- Job: joins an underwater vehicle's payload skid to the frame above it, at one of four corners. The skid comes off for transport.
- Both side panels are 10 mm thick plastic with flush inner faces; the part lies on these.
- Datum: the 5.5 mm hole in the skid's panel. The frame panel's 5.5 mm hole lies 15.5 mm to one side and 21 mm higher.
- M5 × 16 button screws of 316 stainless steel come through both holes from outside. One fitter drives them with one key and holds nothing inside.
- A 6 mm rod stands on the same inner face. At the two front corners, where it is nearest, its centre lies 14.5 mm to the other side of the datum and 7 mm higher.
- The frame's bottom panel, 12.7 mm thick, ends on the same inner face. Its edge lies 24.1 mm from the datum, on the frame hole's side, and spans from 19.7 to 32.4 mm higher.
- Load: 70 N straight down, when the vehicle is hoisted and two corners carry the skid.
- Sea and fresh water.
- 2,000 a year.

The two holes are √(15.5² + 21²) = 26.1 mm apart, so the simplest link is a flat strip with round ends and a threaded hole at each. Tapping the strip itself does away with loose nuts, so one key does the job. A loose strip would turn with its first screw, so it goes on the skid's panel on the bench. A turn of 1° would put its other hole 26.1 × sin 1° = 0.46 mm out, and the frame's hole gives the screw only 0.25 mm each way. So the panel lies inner face down on a jig that locates its edges, and a pocket in the jig holds the strip at its angle while the key drives the screw from above. The strip stays on the panel in transport. At the frame, nothing is held inside.

The load hardly matters. Along the strip it is 70 × 26.1 / 21 = 87 N, on (14 − 5) × 5 = 45 mm² beside a hole: 2 MPa. The thread sets the thickness. At 5 mm it equals the screw's diameter, and the screw, which reaches 6 mm past the panel, fills it.

A width of 14 mm leaves 4.5 mm of metal beside each thread. The round end passes the 6 mm rod with 6 mm to spare. The other end is closer to the frame's bottom panel: 24.1 − 15.5 − 7 = 1.6 mm, so the strip can't grow much wider.

I cut it by laser from 6061-T6 plate, then drill and tap it. Anodising protects it in the sea, except in the threads, where the stainless screws rub it through. They go in with medium-strength thread-locker, which keeps the water out, and get it afresh each time they are refitted. It is symmetrical, so it fits any corner either way round.

The model, in CadQuery:

```python
"""Skid clip.

The origin lies midway between the holes, on the face that touches the panels; x runs along the strip.
The datum, the skid's hole, is the one at x = -13.05.
CLIP_UPPER and CLIP_LOWER are the frame's and the skid's hole, measured along the vehicle and up.
"""

import math
import cadquery as cq

CLIP_UPPER, CLIP_LOWER, CLIP_W, CLIP_T = (131, 152), (146.5, 131), 14, 5

CLIP_SPAN = math.dist(CLIP_UPPER, CLIP_LOWER)

clip = (
    cq.Workplane("XY")
    .slot2D(CLIP_SPAN + CLIP_W, CLIP_W)
    .extrude(CLIP_T)
    .faces(">Z")
    .workplane(origin=(0, 0, CLIP_T))
    .rarray(CLIP_SPAN, 1, 2, 1)
    .hole(5)
)

result = clip
```
